This post holds one end of a 12 kV indoor fuse above an earthed steel channel. Datum: the centre of its foot face, axis upright.

- Foot and head faces flat and parallel, 130 mm apart. The head carries a 42 mm steel disc.
- In each end, on the axis and flush with the face, sits a steel plug 18 mm in diameter and 24 mm long, set in at least 2 mm of cement. The cement must not pull out even if it does not stick.
- Creepage from head to foot: 190 mm or more.
- Load: 50 N in any direction, acting 135 mm above the foot and 51 mm off the axis.
- Dust and occasional condensation; a surface discharge must not leave a conducting track.
- Diameter 75 mm at most.
- 40,000 a year.

A plain post gives 130 mm of creepage and the brief wants 190, so the surface has to fold. Six ribs, 65 mm across on a 43 mm core, bring it to about 218 mm. Their upper faces fall by 20° to shed drips, and the 8.7 mm gaps between the tips let a cloth in.

Glazed porcelain cannot carbonise, so it cannot track. The post is turned from clay, glazed and fired. The ends are then ground, because firing alone will not hold 130 mm or keep the faces parallel.

The pockets are 27 mm deep and widen from 23 mm at the mouth to 26 mm at the floor, so the set cement is locked in by shape. That leaves a wall of at least 8.5 mm. At the foot pocket's floor, 50 N x √(108² + 51²) mm over 6,760 mm³ is 0.9 MPa, little for porcelain. Rib roots have 2 mm radii, and 5 mm where the end ribs meet the necks.

The model, in CadQuery:

```python
"""Insulator. Stock is what the grinder takes off each end."""

from math import cos, radians, sin, tan
import cadquery as cq

POST_H = 130
POST_D = 43
POST_EDGE = 0.5
RIBS, RIB_D, RIB_PITCH, RIB_Z = 6, 65, 13.5, 31
RIB_R, RIB_ROOT_R, RIB_SLOPE, RIB_UNDER = 2.5, 2, 20, 8
NECK_R = 5
POCKET_D, POCKET_FLOOR_D, POCKET_H, POCKET_R = 23, 26, 27, 2  # dovetailed to lock the cement in


def pocket_body():
    """An insert's pocket, with its mouth at the origin."""
    return (
        cq.Workplane("XZ")
        .polyline([
            (0, POCKET_H / 2),
            (0, -POCKET_H),
            (POCKET_FLOOR_D / 2, -POCKET_H),
            (POCKET_D / 2, 0),
            (POCKET_D / 2, POCKET_H / 2),  # the mouths run through the stock
        ])
        .close()
        .revolve(360, (0, 0, 0), (0, 1, 0))
        .faces("<Z").edges().fillet(POCKET_R)
    )


def corners(body):
    """The circular edges on the post's surface, from the bottom up."""
    edges = body.edges("%CIRCLE").filter(lambda e: abs(e.radius() - core) < 0.01)
    return sorted(edges.vals(), key=lambda e: e.Center().z)


stock = 0

core, tip = POST_D / 2, RIB_D / 2 - RIB_R
above, below = radians(RIB_SLOPE), radians(RIB_UNDER)
upper_x, upper_z = tip + RIB_R * sin(above), RIB_R * cos(above)
lower_x, lower_z = tip + RIB_R * sin(below), -RIB_R * cos(below)

half = cq.Workplane("XZ").moveTo(0, -stock).lineTo(core, -stock)
for i in range(RIBS):
    z = RIB_Z + i * RIB_PITCH
    half = (
        half.lineTo(core, z + lower_z - (lower_x - core) * tan(below))
        .lineTo(lower_x, z + lower_z)
        .threePointArc((RIB_D / 2, z), (upper_x, z + upper_z))
        .lineTo(core, z + upper_z + (upper_x - core) * tan(above))
    )
insulator = (
    half.lineTo(core, POST_H + stock)
    .lineTo(0, POST_H + stock)
    .close()
    .revolve(360, (0, 0, 0), (0, 1, 0))
)

insulator = insulator.newObject(corners(insulator)[2:-2]).fillet(RIB_ROOT_R)
necks = corners(insulator)
insulator = insulator.newObject([necks[1], necks[-2]]).fillet(NECK_R)
ends = corners(insulator)
insulator = insulator.newObject([ends[0], ends[-1]]).chamfer(POST_EDGE + stock)

pocket = pocket_body()
insulator = insulator.cut(pocket.mirror("XY")).cut(pocket.translate((0, 0, POST_H)))

result = insulator
```
